A gloved hand pushes and pulls this knob to switch an air valve. It is moulded round a bought, knurled brass insert: M6, closed at the top, 8 mm across and 14 long, with a waist 7.2 across and 2 wide at mid-length.

Take the insert's open end as datum. That face jams on a lock nut 11.8 mm across, and the plastic must stay clear of the nut so that the joint can't creep loose. Room: 25 mm across and 18 mm high. Loads are 300 N along the axis, both ways, and 100 N sideways at the rim. Oil, grease, -20 to 70 °C; 20,000 a year.

PA6 bears oil and grease, and injection moulding locks it round the insert in one shot.

It is a mushroom, so fingers can pull as well as push: an 11.7 mm shank, then a flare into a domed head 22.4 mm across. The plastic starts 0.3 mm above the insert's end, so brass alone meets the lock nut.

The insert thins the plastic, except in the solid head. The shank has 1.85 mm round it, and about 2.25 mm covers its closed end. The mould parts at the rim, where the head is widest, and the shank has 1 degree of draft.

In a hard pull the waist's shoulder carries 300 N on 9.5 mm², about 31 MPa. That is a lot for damp nylon, so it needs a pull test.

The part in CadQuery (millimetres):

```python
"""Knob. Its origin is the plastic's underside, 0.3 above the insert's open end."""

from math import cos, radians, sin, tan
import cadquery as cq

EDGE = 0.3  # broken edges
DRAFT = 1
KNOB_D, KNOB_H, KNOB_RIM_Z, KNOB_RIM_R = 22.4, 16.1, 13, 0.9
SHANK_D, SHANK_H, FLARE_ANGLE = 11.7, 6.4, 20
CROWN_D, DOME_ANGLE, DISH_D, DISH_DEPTH = 8, 34, 6, 0.15
INSERT_D, INSERT_L = 8, 14
INSERT_WAIST_D, INSERT_WAIST_W = 7.2, 2
INSERT_PROUD = 0.3  # brass, not plastic, is jammed on the lock nut


def make_knob_blank():
    """The knob's outside: a drafted shank that flares into a domed head with a shallow dish."""
    rim = cq.Vector(KNOB_D / 2 - KNOB_RIM_R, KNOB_RIM_Z)
    under = rim + cq.Vector(sin(radians(FLARE_ANGLE)), -cos(radians(FLARE_ANGLE))) * KNOB_RIM_R
    over = rim + cq.Vector(sin(radians(DOME_ANGLE)), cos(radians(DOME_ANGLE))) * KNOB_RIM_R
    waist = (SHANK_D / 2 + SHANK_H * tan(radians(DRAFT)), SHANK_H)
    return (
        cq.Workplane("XZ")
        .moveTo(SHANK_D / 2, 0)
        .lineTo(*waist)
        .tangentArcPoint((under.x, under.y), relative=False)
        .threePointArc((KNOB_D / 2, KNOB_RIM_Z), (over.x, over.y))
        .tangentArcPoint((CROWN_D / 2, KNOB_H), relative=False)
        .lineTo(DISH_D / 2, KNOB_H)
        .lineTo(DISH_D / 2 - EDGE, KNOB_H - DISH_DEPTH)
        .lineTo(0, KNOB_H - DISH_DEPTH)
        .lineTo(0, 0)
        .close()
        .revolve(360, (0, 0, 0), (0, 1, 0))
        .faces("<Z")
        .edges()
        .fillet(EDGE)
    )


def make_insert():
    # Moulded in, with a closed end; its waist takes the pull, and a knurl that is left off takes the torque
    waist = (
        cq.Workplane("XY", origin=(0, 0, (INSERT_L - INSERT_WAIST_W) / 2))
        .circle(INSERT_D)
        .circle(INSERT_WAIST_D / 2)
        .extrude(INSERT_WAIST_W)
    )
    return (
        cq.Workplane("XY")
        .circle(INSERT_D / 2)
        .extrude(INSERT_L)
        .faces(">Z")
        .edges()
        .chamfer(2 * EDGE)
        .cut(waist)
    )


result = make_knob_blank().cut(make_insert().translate((0, 0, -INSERT_PROUD)))
```
